Inside a robot's head a lamp board, 124 x 50 mm, must stand upright behind a dark window. Taking the head's upright axis and the flat top of the neck piece as datum, the board's middle is 90 mm up and its back face 59.5 ahead, carried on four M3 standoffs 25 mm long at 24 mm across by 38 high; the neck piece has two M4 threads 15 mm to each side and 20 ahead, and a 22 mm cord hole on the axis that must stay open. A 4 mm cord comes from behind to a socket at the back of the board, 88 mm up on the middle line, and pushing its plug home takes about 10 N; the place is dry, and 200 are needed a year.

An angle does this job: a foot on the neck and an upright behind the board. Laser-cut 1.5 mm aluminium with a single bend needs no tool of its own, and the standoffs can be pressed into it.

The upright is 48 mm wide and 117 high, with its front face 36 mm ahead of the axis, so that the 25 mm standoffs, pressed in flush with its back face, bring the board to its place. A 16 mm hole in line with the socket takes a grommet and gives the cord a straight run. The foot ends 12 mm ahead of the axis, 1 mm clear of the cord hole.

Plugging in at 10 N bends the upright by 10 × 88 = 880 N mm. On 18 mm³ that is 49 MPa, well under the sheet's yield.

The model, in build123d:

```python
"""Face bracket. The head's axis is x = y = 0 and ahead is -y; z counts from the robot's floor, so the neck's flat top is at z = 1334."""

from build123d import *

SPIGOT_Z = (1306, 1334)
FACE_BOARD = (124, 50)
FACE_Z = 1424
FACE_HOLES = (24, 38)
FACE_BRACKET, FACE_BRACKET_Y, FACE_FOOT_SCREWS = (48, 1.5), (-36, -12), (15, -20)
FACE_GROMMET = (16, 12, 19)
FACE_PLUG = (0, -2)
CLEARANCE = {3: 3.4, 4: 4.5, 5: 5.5, 6: 6.6, 8: 9}
STANDOFF_D = 4.2


def corners(x, y):
    return [(a * x, b * y) for b in (-1, 1) for a in (-1, 1)]


def bore(plane, points, d, depth):
    """Round holes from a plane into the part that is being built, against the plane's z."""
    add([plane * Pos(*point) * Solid.make_cylinder(d / 2, depth, Plane.XY.offset(-depth)) for point in points], mode=Mode.SUBTRACT)


def face_foot_screws():
    return [(side * FACE_FOOT_SCREWS[0], FACE_FOOT_SCREWS[1]) for side in (1, -1)]


def bent(points, thickness, radius):
    """The section of a bent sheet: points run along its outside, turning left by right angles."""
    points = [Vector(p) for p in points]
    ways = [(b - a).normalized() for a, b in zip(points, points[1:])]
    inward, outer = [Vector(-way.Y, way.X) for way in ways], radius + thickness
    centres = [p + (a + b) * outer for p, a, b in zip(points[1:], inward, inward[1:])]
    with BuildSketch(mode=Mode.PRIVATE) as section:
        with BuildLine():
            for r in (outer, radius):
                last = points[0] + inward[0] * (outer - r)
                for centre, a, b in zip(centres, inward, inward[1:]):
                    Line(last, centre - a * r)
                    last = centre - b * r
                    ThreePointArc(centre - a * r, centre - (a + b).normalized() * r, last)
                Line(last, points[-1] + inward[-1] * (outer - r))
            for end in (0, -1):
                Line(points[end], points[end] + inward[end] * thickness)
        make_face()
    return section.sketch


def along_x(sketch, x0, x1):
    """The prism of an outline in y, z."""
    return Solid.extrude(Plane.YZ.offset(x0) * sketch.face(), (x1 - x0, 0, 0))


def face_screws():
    return [(x, FACE_Z + z) for x, z in corners(FACE_HOLES[0] / 2, FACE_HOLES[1] / 2)]


(width, t), (front, rear), top = FACE_BRACKET, FACE_BRACKET_Y, FACE_Z + FACE_BOARD[1] / 2 + 2
with BuildPart() as part:
    add(along_x(bent([(front, top), (front, SPIGOT_Z[1]), (rear, SPIGOT_Z[1])], t, t), -width / 2, width / 2))
    fillet(part.edges().filter_by(Axis.Y).group_by(Axis.Z)[-1], 4)
    bore(Plane.XY.offset(SPIGOT_Z[1] + t), face_foot_screws(), CLEARANCE[4], t)
    bore(Plane.XZ.offset(-front), face_screws(), STANDOFF_D, t)
    bore(Plane.XZ.offset(-front), [(FACE_PLUG[0], FACE_Z + FACE_PLUG[1])], FACE_GROMMET[0], t)

result = part.part
```
